The deck of a robotic lawn mower is open in front so that standing grass can enter, and this guard must span at least 280 mm of that opening and keep a 12 mm finger out; 20,000 are needed a year. It hangs from the deck's flat underside, 129.5 mm above the ground, at two clearance holes 100 mm apart, whose line is the datum and through which 4.2 mm screws reach pilot holes in the mower's tub above: the opening lies about 20 mm ahead of it and reaches up to 116 mm above the ground, and nothing of the guard may hang lower than 60. Each front wheel sweeps a radius of 79 mm about an axis 98 mm ahead and 177 mm to the side, and a twig may push a tip of the guard with 15 N.

Grass has to pass and fingers must not, so the guard is a row of 22 teeth at a pitch of 14 mm. Each is 4 mm wide at its root and 3 at its tip, which leaves gaps of 10 to 11 mm. The teeth are 40 mm long and end 67 mm above the ground.

They hang from a plate 3 mm thick and 304 mm wide. Its ends are swept back and stay about 11 mm clear of the turning wheels. Two hollow posts, 15 mm across, bridge the height to the deck.

The teeth are 8.5 mm deep along the direction of travel, where twigs push. The plate is the weaker place: near its ends it is about 10 mm deep, and 15 N x 40 mm twists it there with 600/(0.27 x 10 x 3²) = 25 MPa of shear, which PP with 30% glass stands. Plate, posts and teeth all draw vertically, so a mould of two halves forms the comb in one piece.

The part in CadQuery (millimetres):

```python
"""Comb. x points forward, y to the left from the middle and z up from the ground; the line of the two screw holes, the brief's datum, lies at x = 388."""

import math
import cadquery as cq


def both(half):
    """An outline that is symmetric about the x axis, from its left half, front to rear."""
    return [*half, *((x, -y, r) for x, y, r in reversed(half))]


def lean(height, draft=1):
    return abs(height) * math.tan(math.radians(draft))


WALL = 2.5
CLEAR = 4.6
TUB_FLOOR = 132
COMB_SCREWS = [(388, 50), (388, -50)]
COMB_Z, COMB_TIP, COMB_PITCH = 107, 67, 14  # no finger passes between the teeth


def rounded(length, width, r):
    return cq.Sketch().rect(length, width).vertices().fillet(r)


def posts(d, z0, z1, draft=0.5):
    """A round post at each screw, d across at z0, that grows toward z1 by the draft."""
    cone = cq.Solid.makeCone(
        d / 2,
        d / 2 + lean(z1 - z0, draft),
        abs(z1 - z0),
        cq.Vector(0, 0, z0),
        cq.Vector(0, 0, math.copysign(1, z1 - z0)),
    )
    return cq.Workplane("XY").pushPoints(COMB_SCREWS).eachpoint(lambda loc: cone.moved(loc))


front = lambda y: 410 - max(abs(y) - 99, 0) / 4.6
top = TUB_FLOOR - WALL

outline = both([(411, 99, 40), (front(152) + 1, 152, 2), (388.5, 152, 1), (394, 133, 4), (378, 112, 8)])
plate = cq.Sketch().polygon([(x, y) for x, y, r in [*outline, outline[0]]])
for x, y, r in outline:
    plate.vertices(cq.selectors.NearestToPointSelector((x, y, 0))).fillet(r).reset()

comb = (
    cq.Workplane("XY", origin=(0, 0, COMB_Z))
    .placeSketch(plate)
    .extrude(3, taper=2)
    .union(posts(15, top, COMB_Z + 1, 1))
    .cut(posts(10, top - WALL, COMB_Z - 1, 1))
    .cut(posts(CLEAR, top - 4, top + 1, 0.5))
)

# each tooth runs on 1 into the plate
inset, past = lean(COMB_Z - COMB_TIP, 0.7), lean(1, 0.7)
tip = rounded(8.5 - 2 * inset, 4 - 2 * inset, 0.6)
root = rounded(8.5 + 2 * past, 4 + 2 * past, 1 + past)
for k in range(-11, 11):
    y = (k + 0.5) * COMB_PITCH
    tooth = (
        cq.Workplane("XY", origin=(front(y) - 4.65, y, COMB_TIP))
        .placeSketch(tip, root.moved(cq.Location(cq.Vector(0, 0, COMB_Z + 1 - COMB_TIP))))
        .loft(ruled=True)
    )
    comb = comb.union(tooth)

result = comb
```
